We need the bearing housing for a hand-cranked spindle that forms rivet heads. It is welded on a steel shelf, 28 mm wide and 3 mm thick, and there is room for 33 mm along the shelf. The spindle is 14.92 mm in diameter. Behind the housing, a needle thrust bearing, 28 mm outside and 15 mm inside, leans on its rear face with 2 kN and must not rub on the shelf. In front, a nut on the spindle limits the end play against the front face. The crank's hand force is 47 N, about 96 mm in front of that face. The axis should lie low over the shelf; the height is yours, and a second housing behind will follow it. Turning is slow and by hand, and the user oils it from above. The volume is 3,000 a year.

I turn this from weldable S355 bar, 30 mm in diameter. Laid straight on the shelf, that puts the axis 15 mm up, and the 28 mm bearing clears the shelf by 1 mm without any packing.

The length is 29 mm. The crank's pull tips the spindle, and over that length the front edge of the bore carries 47 × (96 + 29) / 29 = about 200 N, which is little for an oiled steel bore turned by hand.

The outer edges have 1 mm chamfers, which leave a flat face 28 mm across, just the bearing's size. The thrust of 2 kN on it is about 5 MPa.

The bore is 15 mm, 0.08 mm over the spindle. It is drilled small and reamed after welding, in line with the second housing, because the weld would pull a finished bore out of true. A 3.5 mm oil hole enters from the top at mid-length.

The part in CadQuery (millimetres):

```python
"""Front boss. The bore runs along Z from the front face at z = 0; +X is up, away from the shelf."""

import cadquery as cq

CHAMFER = 1
BOSS_D = 30
FRONT_BOSS_L = 29
OIL_D = 3.5
SLEEVE_D = 15
LEAD_IN = 0.3
bore = SLEEVE_D
length = FRONT_BOSS_L
edge = CHAMFER

oil_hole = (
    cq.Workplane("YZ", origin=(0, 0, length / 2))
    .circle(OIL_D / 2)
    .extrude(BOSS_D / 2)
)

result = (
    cq.Workplane("XY")
    .circle(BOSS_D / 2)
    .extrude(length)
    .edges("%CIRCLE")
    .chamfer(edge)
    .faces(">Z")
    .workplane()
    .hole(bore)
    .edges(cq.selectors.RadiusNthSelector(0))
    .chamfer(LEAD_IN)
    .cut(oil_hole)
)
```
